- Carries one small gear with a belt pulley on top of a gearbox, and keeps it from climbing off.
- Datum: top face of the gearbox cover, z up.
- Cover: nylon, with a through hole 1.92 across and 3.9 deep, in which the pin must stay for life.
- Gear: nylon, bore 2.62, from z 0.2 to 5.4; turns at 410 rpm, greased.
- Belt and teeth pull sideways with up to 2 N, taken at z 3.9.
- A water tank hangs at z 7.1.
- 200,000 a year, fitted by hand from above.

The pin is an axle, a stop and a retainer in one, which suits headed wire: the dies make every step without cutting, and at this volume that beats turning. Stainless 304 won't rust into the greased bore.

The lower 3.9 is 2 across and knurled, for a tight hold in the 1.92 hole. It then steps up to 2.5. The shoulder lands on the cover, so the pin can't be pressed in too deep and pinch the gear. The 2.5 neck gives the gear 0.12 play, and its length of 5.6 leaves 0.4 of float.

A head 4 across and 0.8 thick holds the gear down. It ends at z 6.4, 0.7 under the tank.

Bending is worst at the cover's face: 2 N × 3.9 = 7.8 N mm on a 2 mm section is 10 MPa, which is very little for this steel.

CAD program (FreeCAD, mm):

```python
"""Idler pin, head up. Its foot is at z = 0, so the cover's top face, the brief's datum, is at z = 3.9.

Constants that end in _Z are heights above the floor on which the machine stands; IDLER_PIN_Z is that of the pin's foot.
"""

import FreeCAD as App
import Part
from FreeCAD import Vector

THIN = 1.4
SHAFT_D = 2
STEP_D = 2.5
PLAY = 0.2
LEAD_IN = 0.3
GEAR_ROOM_TOP_Z = 36.1
COVER_TOP_Z = GEAR_ROOM_TOP_Z + THIN
BELT_Z = 41.4
PULLEY_HALF = 1.5
IDLER_PIN_Z = 33.6
PIN_HEAD_D = 4
PIN_HEAD = 0.8


def profile(points):
    """A closed outline."""
    corners = [Vector(x, 0, z) for x, z in points]
    return Part.Face(Part.makePolygon(corners + corners[:1]))


def turned(points):
    """An outline of (radius, z) turned about the upright."""
    return profile(points).revolve(Vector(0, 0, 0), Vector(0, 0, 1), 360)


def shaft_outline(*steps):
    """A shaft with chamfered ends; each step is a diameter and the z at which it ends."""
    starts = [0] + [z for _, z in steps]
    side = [(d / 2, z) for (d, end), start in zip(steps, starts) for z in (start, end)]
    (foot, _), (head, length) = side[0], side[-1]
    return [(0, 0), (foot - LEAD_IN, 0), (foot, LEAD_IN), *side[1:-1], (head, length - LEAD_IN), (head - LEAD_IN, length), (0, length)]


PIN_NECK = BELT_Z + PULLEY_HALF + PLAY - IDLER_PIN_Z
IDLER_PIN = shaft_outline((SHAFT_D, COVER_TOP_Z - IDLER_PIN_Z), (STEP_D, PIN_NECK), (PIN_HEAD_D, PIN_NECK + PIN_HEAD))

result = turned(IDLER_PIN)
Part.show(result)
```
